The tail of a walk-behind lifting cart is a welded box, and this piece closes its top and steadies the steering tube. Take the vertical steering axis as datum, x forward. The tube is 100 mm in diameter and passes through. The tail's two sides have outer faces 220 mm apart and start at x = −103. A column 80 mm wide stands between x = 207 and x = 402 at the top face, against a cross wall at 402; this piece also braces its sides. The drive wheel's thrust pushes the tube's top with up to 6.3 kN in any horizontal direction. Two 16 mm steering stop pins stand at x = 22, y = ±72.7, and each takes 1.9 kN about 12 mm above the top face. One machine needs one; 200 a year.

One flat plate can hold tube, stops and column in a single plane, so I laser-cut it from 15 mm S355. It is 204 mm wide on a 220 mm tail, which leaves a ledge of 8 mm each side for the fillet weld. It starts 6 mm inside the tail's rear end for the same reason.

The front is slotted 80.3 mm wide, so two tongues of 62 mm run along the column to the cross wall and are welded to its sides. The steering tube gets a 100.3 mm hole and the stops 16.3 mm holes, just enough to slip in before welding. Between tube hole and stop holes 17.7 mm of plate remains. The 15 mm thickness gives each stop pin nearly its own diameter of depth, so it is held upright and not by its weld alone.

CAD program (FreeCAD, mm):

```python
"""Deck. X is forward from the front axle, so the steering axis stands at x = -1405; z = 0 is the plate's underside, but the heights below are above the ground."""

import math
import FreeCAD as App
import Part
from FreeCAD import Vector


def polar(radius, angle, centre=(0, 0)):
    return centre[0] + radius * math.cos(math.radians(angle)), centre[1] + radius * math.sin(math.radians(angle))


deck_t = 15
weld_gap = 0.3
pivot = (-1262, 1223)
lean = 13.5
column_depth = 190
column_half = 40


def column_x(z, ahead=0):
    """Where the column's centre line, or a line that far ahead of it, is at height z."""
    return pivot[0] + (pivot[1] - z) * math.tan(math.radians(lean)) + ahead / math.cos(math.radians(lean))


def wall_x(z):
    return column_x(z, column_depth / 2)


steer_x = -1405
tail_x = -1508
tail_top = 535
deck_half = 102
deck_top = tail_top + deck_t
housing_d = 100
steer_range = 90
steer_stop_d = 16
steer_stop_r = 76
finger_w = 28
steer_stops = [polar(steer_stop_r, s * (180 - steer_range - math.degrees(math.asin((finger_w + steer_stop_d) / 2 / steer_stop_r))), (steer_x, 0)) for s in (-1, 1)]


def holes(d, *spots):
    return [Part.makeCylinder(d / 2, deck_t, Vector(x, y, 0)) for x, y in spots]


front, notch, slot = wall_x(deck_top), column_x(deck_top, -column_depth / 2), column_half + weld_gap / 2
back = tail_x + 6

plate = Part.makeBox(front - back, 2 * deck_half, deck_t, Vector(back, -deck_half, 0))
rear_corners = [e for e in plate.Edges if abs(e.CenterOfMass.x - back) < 0.01 and abs(e.BoundBox.ZLength - deck_t) < 0.01]
plate = plate.makeFillet(10, rear_corners)

cuts = [Part.makeBox(front - notch + 10, 2 * slot, deck_t, Vector(notch, -slot, 0))]
cuts += holes(housing_d + weld_gap, (steer_x, 0))
cuts += holes(steer_stop_d + weld_gap, *steer_stops)

result = plate.cut(cuts).removeSplitter()
Part.show(result)
```
